A track's tension is set by a screw, and vibration must not turn it afterwards. Design the piece that holds it.

Take the screw's axis as datum. The screw has a hexagon, 31.75 mm across flats and 40 mm long, with two flats level when it is to be locked. A removable strip stands to one side, its inner face 73.5 mm from the axis; your piece belongs to that strip and goes in and out with it, sideways. On the way it passes a notch 52 mm high and 13 mm long (along the screw), which must also pass any joint to the strip.

The screw carries up to 12.6 kN and has a 2.5 mm pitch. Expect mud and paint on all faces. Annual need: 400.

Even without friction in the thread, the load could turn the screw with only 12.6 kN × 2.5 mm / 2π = 5 N m. A plain forked plate can hold that, laser cut from 6.35 mm S355 and welded to the strip. With a 4 mm weld it takes up 10.4 mm of the notch's 13 mm.

The jaws are 32.55 mm apart. The 0.8 mm of play lets them slide over paint and dirt, and still holds the screw within 3° either way. They reach 12 mm past the axis, beyond the hexagon's corners at 9.2 mm, so both ends of each flat are held. Behind the axis the opening follows the hexagon's point.

At 50 mm high, the plate passes the notch with 1 mm above and below, and each jaw is 8.7 mm deep. The 5 N m puts about 270 N on a jaw, or some 63 MPa at its root. The tips are chamfered by 2 mm to find the flats.

CAD program (CadQuery, mm):

```python
"""Lock plate. The tension screw's axis is z; x points sideways, away from the strip."""

import math

import cadquery as cq

INSIDE = 148                       # between the side plates
WALL_U = INSIDE / 2
ARM_T = 6.35
ARM_PLAY = 0.5
ARM_U = WALL_U - ARM_PLAY - ARM_T
SCREW_FLATS = 31.75
LOCK_T, LOCK_H, LOCK_TIP_U, LOCK_PLAY, LOCK_LEAD_IN = 6.35, 50, 12, 0.8, 2      # on the back of the strip; its jaws keep the hexagon from turning


seat = (
    cq.Workplane("XY")
    .polygon(6, (SCREW_FLATS + LOCK_PLAY) / math.cos(math.pi / 6))
    .extrude(LOCK_T)
)
mouth = (
    cq.Workplane("XY")
    .box(LOCK_TIP_U, SCREW_FLATS + LOCK_PLAY, LOCK_T, centered=(False, True, False))
)
lock = (
    cq.Workplane("XY")
    .box(ARM_U + ARM_T + LOCK_TIP_U, LOCK_H, LOCK_T, centered=(False, True, False))
    .translate((-(ARM_U + ARM_T), 0, 0))
    .cut(seat)
    .cut(mouth)
    .edges("|Z").edges(">X")
    .chamfer(LOCK_LEAD_IN)
)

result = lock
```
